Needed: the inner wall of a rail cart's rear wheel box, 80 a year. All positions are from the wheel's axle, along the cart and up.

- The 45 mm axle runs in a square flange bearing on this wall's face, held by four M14 screws on a 105 mm square. The bearing brings up to 6.4 kN, upward.
- The wheel set, with its bearings already on the axle, must go in from below and come out again for service.
- The box runs from 275 mm on one side of the axle to 360 on the other. Its lid's underside is 99 mm above the axle.
- The rail's top is 125 mm below the axle; keep at least 20 mm clear of it.
- Two cross tubes, 80 wide and 120 high, are joined to the wall at −230 and +300 mm.
- A sensor hanger takes two M8 screws at +120 and +210 mm, 5 mm below the axle.

Getting the complete wheel set in from below decides the shape. A slot 62 mm wide runs from the lower edge up to the axle and ends in a half round about its centre. That leaves 8.5 mm beside the axle on each side, and the bearing stays outside the wall. Above the slot 68 mm of plate remain, and between the slot and each lower screw hole 14.5 mm.

The plate is 635 mm long, the box's full length, and 194 mm high. Its lower edge is 95 mm under the axle, 30 mm clear of the rail.

I take S235, 15 mm thick. It welds to the tubes without preheating, and gives the M14 screws a little over one diameter of thread, so no nuts are needed inside the box beside the wheel.

Laser cutting makes outline, slot and the four M14 holes, at their core size of 12 mm, in one setting. The M8 screws' core holes are 6.8 mm, less than half the plate's thickness and too small to cut cleanly, so the laser only marks their centres and they are drilled. All six holes are tapped after welding.

The part in build123d (millimetres):

```python
"""Rear inner cheek."""

from build123d import *

SIDES = (-1, 1)
RAIL_TOP = 230
LENGTH = 2400
REAR_BOX = 1765
BOX_Z = 260
BOX_TOP = 460
CHEEK_T = 15
LID_T = 6
CHEEK_H = BOX_TOP - BOX_Z - LID_T
WHEEL_D = 250
FRONT_AXLE, WHEELBASE = 240, 1800  # wheelbase
REAR_AXLE, AXLE_Z = FRONT_AXLE + WHEELBASE, RAIL_TOP + WHEEL_D / 2
AXLE_SLOT = 62
UCF_E = 105
HANGER_Y = 2205
HANGER_BOLT_Z = 350
y0 = REAR_BOX - REAR_AXLE
y1 = LENGTH - REAR_AXLE
hanger = True

with BuildPart() as plate:
    with BuildSketch():
        with Locations((y0, BOX_Z - AXLE_Z)):
            Rectangle(y1 - y0, CHEEK_H, align=Align.MIN)
        with Locations((0, -WHEEL_D / 4)):
            SlotCenterToCenter(WHEEL_D / 2, AXLE_SLOT, rotation=90, mode=Mode.SUBTRACT)
        with GridLocations(UCF_E, UCF_E, 2, 2):
            Circle(14 / 2, mode=Mode.SUBTRACT)
        if hanger:
            with Locations(*[(HANGER_Y - REAR_AXLE + s * 45, HANGER_BOLT_Z - AXLE_Z) for s in SIDES]):
                Circle(8 / 2, mode=Mode.SUBTRACT)
    extrude(amount=CHEEK_T)

result = plate.part
```
